A screw draws a guide post into its seat in a press-tool plate, and this piece spreads the screw's 17.5 kN onto the plate. It lies in a recess 40 mm in diameter and 15 mm deep, on a ledge with a 34 mm hole in the middle. The screw is an ISO 4762 M10 x 30 with a head 16 mm across and 10 mm high; the post's end lies 3 mm below the ledge's upper face and needs at least 20 mm of screw. The plate's face rests on the press bed, so nothing may stand out of the recess. The screw is undone at each regrind of the die, and 1,200 pieces a year are required.

The load comes down near the middle and is carried at the rim, across a 34 mm hole. A plain 4 mm washer would see about 820 MPa in bending (17.5 kN / π x 11.4 mm / 77 mm³) and would dish. I therefore make the piece nearly as deep as the recess, 14.5 mm, and sink the screw head into it. With the full-height rim, the same sum gives roughly 80 MPa, which plain C45 carries.

The head sits in a 17 mm counterbore, 10.5 mm deep, and ends below the plate's face. The floor under it is 4 mm thick; shear round the 16 mm head is 17.5 kN / 201 mm² = 87 MPa. That floor leaves 23 mm of screw in the post.

The outside is 39.8 mm, so the cap drops in by hand, and the 11 mm hole lets the screw find the post's centre. It is turned from bar, with 0.5 mm chamfers on the outer edges.

CAD program (FreeCAD, mm):

```python
"""Post cap."""

import FreeCAD as App
import Part
from FreeCAD import Vector

BREAK = 0.5  # small chamfer of the turned pieces
CAP_D, CAP_RECESS_D = 39.8, 17
CAP_H, CAP_FLOOR, CAP_HOLE = 14.5, 4, 11

cap = Part.makeCylinder(CAP_D / 2, CAP_H)
cap = cap.makeChamfer(BREAK, [e for e in cap.Edges if isinstance(e.Curve, Part.Circle)])
hole = Part.makeCylinder(CAP_HOLE / 2, CAP_H + 2, Vector(0, 0, -1))
recess = Part.makeCylinder(CAP_RECESS_D / 2, CAP_H - CAP_FLOOR + 1, Vector(0, 0, CAP_FLOOR))
cap = cap.cut(hole).cut(recess)

result = cap
Part.show(result)
```
